Fuses, isolator and charging plug of a robot must face its rear opening, so that a technician reaches them all without moving the battery. This part carries them.

Datum: x from the machine's centreline, y forward, z up from the floor plate's top.
- The units' backs lie in the plane y = -77.
- M4 screws, each pair 68 mm apart in height: 80 A fuse at x 112, isolator at 62, charge fuse at 14, all centred at z 145; fuse box at x 66, z 55.
- Plug: two M3 screws at x -30.5 and -11.5, z 155.
- Together the units cover x -38.5 to 127 and z 14 to 186.
- The floor plate has M5 threads at x -20 and 110, y -93, and ends at y -104.
- The battery's rear face is at y -65; don't touch it.
- A hand pushes the isolator's key forward with up to 100 N.

Dry bay; 2,000 a year.

An angle with one bend does the job: an upright wall for the units and a foot that points to the rear, where its two screws can be reached as long as the fuse box is off. The box hangs 20 mm above the screw head at x 110, so both screws go in before the units. It is laser-cut and bent from 3 mm S235, then powder coated.

The wall is 170 mm wide and 188 mm high, which takes in all the units. Their screws go into threads cut in the plate, so nobody has to hold a nut in the gap behind it. Three millimetres give an M4 screw about four turns.

A push of 100 N at 145 mm height makes 14,500 Nmm. On a section modulus of 170 x 9 / 6 = 255 mm³ that is 57 MPa, and the wall bends by about 1.3 mm. Its front face is 9 mm from the battery, so it doesn't touch.

The foot ends 2 mm inside the floor plate's edge.

The model, in OpenSCAD:

```openscad
// Switch plate. Here z counts from the ground, so the floor plate's top lies at z = 160.

$fn = 96;
eps = 0.1;

SIDES = [-1, 1];
CLEAR_5 = 5.5;  // clearance hole, ISO 273 medium

FLOOR_Z = 160;

// it stands behind the battery, so that all on it faces the rear panel
x0 = -40;
x1 = 130;
y = -77;
top = 348;
t = 3;

// places on the upright face, as [x, z]
FUSE = [112, 305];
ISOLATOR = [62, 305];
CHARGE_FUSE = [14, 305];
CHARGE_PLUG = [-21, 315];
FUSE_BOX = [66, 215];
FUSE_BOX_SCREWS = [for (s = SIDES) FUSE_BOX + [0, s * 34]];
FUSE_SCREWS = [for (unit = [FUSE, ISOLATOR, CHARGE_FUSE], s = SIDES) unit + [0, s * 34]];
PLUG_SCREWS = [for (s = SIDES) CHARGE_PLUG + [s * 9.5, 0]];

// places on the foot, as [x, y]
PLATE_SCREWS = [for (x = [-20, 110]) [x, y - 16]];

function arc(centre, r, from, to, steps = $fn / 4) =
    [for (i = [0 : steps])
        let (a = from + (to - from) * i / steps)
        centre + r * [cos(a), sin(a)]];

// The foot and the upright, seen along x. The bend's inner radius is one thickness.
module profile() {
    bend = [y - t, FLOOR_Z + 2 * t];
    polygon(concat(
        [[y - 25, FLOOR_Z]],
        arc(bend, 2 * t, -90, 0),
        [[y + t, top], [y, top]],
        arc(bend, t, 0, -90),
        [[y - 25, FLOOR_Z + t]]
    ));
}

// Holes through the upright
module drill_upright(places, d)
    for (p = places)
        translate([p.x, y - eps, p.y])
            rotate([-90, 0, 0])
                cylinder(d = d, h = t + 2 * eps);

// Holes through the foot
module drill_foot(places, d)
    for (p = places)
        translate([p.x, p.y, FLOOR_Z - eps])
            cylinder(d = d, h = t + 2 * eps);

difference() {
    translate([x0, 0, 0])
        rotate([90, 0, 90])
            linear_extrude(height = x1 - x0)
                profile();
    drill_foot(PLATE_SCREWS, CLEAR_5);
    drill_upright(concat(FUSE_BOX_SCREWS, FUSE_SCREWS), 4);
    drill_upright(PLUG_SCREWS, 3);
}
```
